Inside a moving slide, a thin steel strip must ride up over a bridge and down again. You design the ramp for one side; a slide has two, so 6000 a year.

Heights are from the flat shelf that the ramp stands on, x from the slide's centre. The shelf runs out to x 41. From x 28.8 inward it becomes a slot 14.4 wide, with 4.5 corner radii, ending at x 13. An M3 thread is at x 23.5. Two magnets, 6 across, stand 2.9 high at x 36.5, ±5.5 from the middle; they should pull on the strip through your part.

The strip is 37 wide. Its underside lies at 4.0, leaves that level at x 43.7 on a 35 radius up to 20°, runs straight for 6.5, then crests on a 75 radius at 12.9. It slides at 1.5 m/s, dry. The beam's slot around the outer end is 28 wide.

Dry sliding on steel at 1.5 m/s points to acetal, and 6000 curved parts a year to moulding. The mould parts at the sole.

The top follows the strip's own curve, 0.05 mm below it, so the strip is carried without being forced into another shape. Both ends are rounded so that no edge scrapes it.

A finger 14 mm wide fills the slot with 0.2 mm of play a side and locates the ramp sideways and inward. The slot is open outward: there the single M3 screw, which also holds the ramp down, stops it after 0.2 mm, the play in its 3.4 mm hole. The finger is hollow: two runners about 2 mm thick carry the strip, and the screw's head sits on a 2 mm floor between them.

At the outer end the ramp widens to a closed toe, 22 mm across, which fits the 28 mm slot with 3 mm a side. The magnets stand in pockets 3.2 mm deep beneath it. About 1 mm of acetal stays above their outer edge, so they sit near the strip.

CAD program (build123d, mm):

```python
"""Ramp. Lifts the strip over the bridge. Its slot locates it sideways and inward, its screw outward. Two magnets under its toe draw the strip down.
z = 0 is the base of the beam; the shelf that the ramp stands on is at z = 55.5"""

from functools import cache
from math import copysign, cos, radians, sin
from build123d import *

END_ROOM = 49  # slide centre to profile end, at either stop
WIDTH = 60
HEIGHT = 60
FACE_Z = 72  # mounting face of the slide
STRIP_Z = HEIGHT - 0.5
TOE_R, CREST_R, BEND_ANGLE, BEND_FLAT = 35, 75, 20, 6.5  # the arch that the strip takes by itself
TOE_X = (TOE_R + CREST_R) * sin(radians(BEND_ANGLE)) + BEND_FLAT * cos(radians(BEND_ANGLE))
BUFFER_Z = 42
SLOT_X, SLOT_Y, SLOT_R = 13, 7.2, 4.5  # in each end of the bridge, for the finger of a ramp
SHELF_Z = STRIP_Z - 4
MAGNET_D, MAGNET_H = 6, 4
MAGNET_SEAT_DEPTH = 1.1
RAMP_PLAY = 0.2  # in its slot
RAMP_X, RAMP_HEAD_X, RAMP_END, RAMP_Y, RAMP_WALL = SLOT_X + RAMP_PLAY, 31.5, 42.5, 11, 2
RAMP_SCREW_X, RAMP_MAGNET_X, RAMP_PAIR_Y = 23.5, 36.5, 5.5
SHELL_DRAFT = 1
SIDES = (1, -1)


def rounded_polygon(corners):
    """A sketch through corners (u, v, radius)."""
    with BuildSketch() as sketch:
        with BuildLine():
            Polyline([c[:2] for c in corners], close=True)
        make_face()
        for u, v, radius in corners:
            if radius:
                fillet(sketch.vertices().sort_by_distance((u, v, 0))[0], radius)
    return sketch.sketch if sketch.face().normal_at().Z > 0 else Sketch([-sketch.face()])


def hump(right):
    """The strip's bends from one toe to right of the slide's centre: (radius of the underside, angle upward, straight that follows)."""
    return [(TOE_R, BEND_ANGLE, BEND_FLAT), (CREST_R, -2 * BEND_ANGLE, BEND_FLAT), (TOE_R, BEND_ANGLE, right - TOE_X)]


def under_strip(above, way=None):
    """The side view of all that lies under the line so far above the strip's underside; without a way, within the slide."""
    (x, z), straight, bends = way or ((-END_ROOM, STRIP_Z), END_ROOM - TOE_X, hump(END_ROOM))
    with BuildSketch() as sketch:
        with BuildLine():
            edge = Line((x, z + above), (x + straight, z + above))
            for radius, angle, straight in bends:
                edge = JernArc(edge @ 1, edge % 1, radius - copysign(1, angle) * above, angle)
                edge = Line(edge @ 1, edge @ 1 + (edge % 1) * straight)
            Polyline(edge @ 1, ((edge @ 1).X, BUFFER_Z), (x, BUFFER_Z), (x, z + above))
        make_face()
    return sketch.sketch


@cache
def ramp_blank():
    """The ramp above its parting: a finger with two runners that carry the strip, and a wide, closed toe; both ends are rounded off."""
    way, finger = under_strip(-0.05), SLOT_Y - RAMP_PLAY
    half = [(RAMP_X, finger, SLOT_R), (RAMP_HEAD_X, finger, 1), (RAMP_HEAD_X, RAMP_Y, 1), (RAMP_END, RAMP_Y, 1)]
    plan = rounded_polygon([(x, -y, r) for x, y, r in half] + half[::-1])
    with BuildPart() as ramp:
        with BuildSketch(Plane.XY.offset(SHELF_Z)):
            add(plan)
        extrude(amount=FACE_Z - SHELF_Z, taper=SHELL_DRAFT)
        with BuildSketch(Plane.XY.offset(FACE_Z)):
            with Locations(((RAMP_X + RAMP_WALL + RAMP_HEAD_X) / 2, 0)):
                RectangleRounded(RAMP_HEAD_X - RAMP_X - RAMP_WALL, 2 * (finger - RAMP_WALL), SLOT_R - RAMP_WALL)
        extrude(amount=SHELF_Z + RAMP_WALL - FACE_Z, taper=SHELL_DRAFT, mode=Mode.SUBTRACT)
        fillet(ramp.edges(Select.LAST).group_by(Axis.Z)[0], RAMP_WALL / 4)
        with BuildSketch(Plane.XZ) as side_view:
            add(way)
            with Locations(((RAMP_X + RAMP_END) / 2, SHELF_Z)):
                Rectangle(RAMP_END - RAMP_X + 0.1, 2 * (FACE_Z - SHELF_Z), mode=Mode.INTERSECT)
            for end, radius in ((0, 1.5), (-1, 0.8)):
                fillet(side_view.vertices().group_by(Axis.X)[end].sort_by(Axis.Y)[-1], radius)
        extrude(amount=WIDTH, both=True, mode=Mode.INTERSECT)
    return ramp.part


with BuildPart() as ramp:
    add(ramp_blank())
    with Locations(Plane((RAMP_SCREW_X, 0, SHELF_Z), z_dir=(0, 0, -1))):
        Hole(1.7, RAMP_WALL)
    # Room for the magnets, and a core between them
    room = MAGNET_H - MAGNET_SEAT_DEPTH + 0.3
    with BuildSketch(Plane.XY.offset(SHELF_Z)):
        with Locations([(RAMP_MAGNET_X, s * RAMP_PAIR_Y) for s in SIDES]):
            Circle(MAGNET_D / 2 + 0.4)
    extrude(amount=room, taper=SHELL_DRAFT, mode=Mode.SUBTRACT)
    fillet(ramp.edges(Select.LAST).group_by(Axis.Z)[-1], RAMP_WALL / 4)
    with BuildSketch(Plane.XY.offset(SHELF_Z)):
        with Locations((RAMP_MAGNET_X, 0)):
            SlotOverall(MAGNET_D + 2.5, 1.4)
    extrude(amount=room - 0.6, taper=SHELL_DRAFT, mode=Mode.SUBTRACT)
    fillet(ramp.edges(Select.LAST).group_by(Axis.Z)[-1], RAMP_WALL / 4)

result = ramp.part
```
